- Keeps a toothed belt from running off the free end of a motor pulley; the pulley's other end is already guarded.
- Pulley, measured from the end of its teeth: an aluminium spigot, 24.07 mm across and 1.5 mm long. The teeth are 35.5 mm across their tips.
- The belt is 9 mm wide on a 10 mm toothed face. Its back runs at 38.9 mm diameter.
- Side load: only the belt's drift. Speed up to 5,900 rpm.
- It must stay on without care for the life of the pulley, in a dry, covered space.
- Three in each robot, so 900 a year.

Drift loads are light, so a thin ring is enough: aluminium, turned and parted off, 1.5 mm thick to match the spigot. The outside is 41.5 mm, which stands 1.3 mm above the belt's back all round.

The bore is 24 mm on a 24.07 mm spigot, so the ring holds by its press fit and needs no screw. The stretch is 0.07 / 24 = 0.3 %, at most about 200 MPa in aluminium; 6061-T6 yields at about 275.

The face toward the belt is flat and seats against the ends of the teeth. Both edges of this face have a 0.3 mm chamfer: a sharp rim would scrape the side of a drifting belt where it runs in, and a sharp bore would catch on the small radius that the lathe tool leaves at the spigot's root. The flat still reaches 1.0 mm above the belt's back, and 0.8 mm of the bore's length is left to grip. The outer face has a 0.5 mm chamfer at the rim and 0.4 mm at the bore.

CAD program (build123d, mm):

```python
"""Pulley flange."""

import math
from build123d import *

LEAD_IN = 0.5
BELT_PITCH = 5
PITCH_LINE = 0.57
MOTOR_TEETH = 23
PULLEY_RIM = 1.5
PULLEY_SPIGOT = 24


def polygon(points, at=Plane.XY):
    return at * Face(Wire.make_polygon([Vector(*p) for p in points]))


def chamfered(profile):
    """The corners (r, z) of a turned section; a third number is a chamfer at that corner."""
    points = []
    for k, (r, z, *size) in enumerate(profile):
        for other in (profile[k - 1], profile[(k + 1) % len(profile)]) if size else ():
            share = size[0] / math.dist((r, z), other[:2])
            points.append((r + (other[0] - r) * share, z + (other[1] - z) * share))
        points += [] if size else [(r, z)]
    return points


def half_section(profile):
    return polygon(chamfered(profile), Plane.XZ)


def machine(features):
    """Takes the features out of the part that is being built."""
    add([solid for feature in features for solid in feature.solids()], mode=Mode.SUBTRACT)


def pulley_r(teeth):
    return round(teeth * BELT_PITCH / 2 / math.pi - PITCH_LINE, 2)


# The face at z = 0 is toward the belt: its chamfers clear the radius at the spigot's root and spare the belt's side
PULLEY_FLANGE = [(PULLEY_SPIGOT / 2, 0, 0.3), (pulley_r(MOTOR_TEETH) + 3, 0, 0.3), (pulley_r(MOTOR_TEETH) + 3, PULLEY_RIM, LEAD_IN),
                 (PULLEY_SPIGOT / 2, PULLEY_RIM, 0.4)]
section = PULLEY_FLANGE
features = ()

with BuildPart() as part:
    revolve(half_section(section), Axis.Z)
    if features:
        machine(features)

result = part.part
```
